- Grips one end of a 30 A cartridge fuse and carries its current. The fuse is pushed in and pulled out by hand.
- Datum: axis of the fixing hole, at the underside of the clip's foot.
- The ferrule is 14.3 mm across and 12.7 long, with its axis 13.95 mm above the datum.
- Two clips face each other 38 mm apart. The fuse is 50.8 mm long and must be kept from sliding: the stops of a pair stand 52 to 53.5 mm apart.
- A bar, 12 mm wide and 2.5 thick, lies on the foot between the clip's sides. A rivet bush with a 5.5 mm shank joins them.
- The foot lies in a recess at least 17.4 mm across the fuse and 13.4 along it.
- Dry air up to 40 °C. Six per unit: 18,000 a year.

One strip has to be spring, conductor and end stop, which suits phosphor bronze, 0.8 mm thick, blanked and formed on a multi-slide, then tin plated.

Two leaves 12.5 mm wide give 20 mm², or 1.5 A/mm² at 30 A. Each is curved to the ferrule's 7.15 mm radius but stands 0.46 mm too far in when empty. That gives an estimated 25 N a leaf. At the foot this is 25 × 13.5 / 1.33 = 253 MPa, and about 412 MPa as the fuse snaps in, so the bronze is spring temper.

Above the seat the leaves close to 12.2 mm, so the fuse snaps in and stays. The tips then flare to guide it.

A tab 3 mm high on each leaf is bent in behind the ferrule. Its face is 7.15 mm from the hole, so a pair of clips stops the fuse at 38 + 2 × 7.15 = 52.3 mm. The 5.6 mm hole fits the bush's shank.

CAD program (CadQuery, mm):

```python
"""Fuse clip."""

import math

import cadquery as cq

BUSH_HOLE = 5.6
FERRULE = 14.3
FOOT = 6
LEAF_T = 0.8
CLIP_W = 12.5
CLIP_LEAF = [(101, 1.6, 7.5), (-27, 1.6, 0.8), (32, FERRULE / 2, 0.8), (-46, 1.6, 2)]  # empty; each leaf gives 0.46 to a ferrule, at 25 N
STOP_W, END_STOP = 3, [(-105, 1.6, 2.5)]  # the end stops of a pair of clips stand 52.3 apart


def left(point, heading, distance):
    """The point that lies a distance to the left of another, seen along the heading."""
    return (point[0] - distance * math.sin(heading), point[1] + distance * math.cos(heading))


def bent(plane, t, first, bends):
    """Section of a bent strip that starts along +x and lies on y = 0."""
    end, heading = (first, 0), 0
    section = plane.lineTo(*end)
    upper = []  # start, middle and end of each bend on the strip's upper side
    for angle, radius, straight in bends:
        turn = math.radians(angle)
        r = math.copysign(radius + t * (angle > 0), angle)
        centre = left(end, heading, r)
        middle, after = heading + turn / 2, heading + turn
        upper.append([left(centre, a, t - r) for a in (heading, middle, after)])
        section = section.threePointArc(left(centre, middle, -r), left(centre, after, -r))
        x, y = left(centre, after, -r)
        heading = after
        end = (x + straight * math.cos(heading), y + straight * math.sin(heading))
        section = section.lineTo(*end)
    section = section.lineTo(*left(end, heading, t))
    for bend_start, bend_middle, bend_end in reversed(upper):
        section = section.lineTo(*bend_end).threePointArc(bend_middle, bend_start)
    return section.lineTo(0, t).close()


t = LEAF_T
lean, radius, rise = CLIP_LEAF[0]
# a plane across the leaf's straight, from which the fuse's end stop is bent in
leaf = (
    cq.Workplane("XY", origin=(0, FOOT, radius + t))
    .transformed(rotate=(lean - 90, 0, 0))
    .transformed(offset=(CLIP_W / 2 - t, radius, rise - t / 2 - STOP_W))
)
stop = bent(leaf, t, t, END_STOP).extrude(STOP_W)
bush_hole = cq.Workplane("XY").circle(BUSH_HOLE / 2).extrude(t)
clip = (
    bent(cq.Workplane("YZ"), t, FOOT, CLIP_LEAF)
    .extrude(CLIP_W / 2, both=True)
    .union(stop)
    .mirror("XZ", union=True)
    .cut(bush_hole)
)

result = clip
```
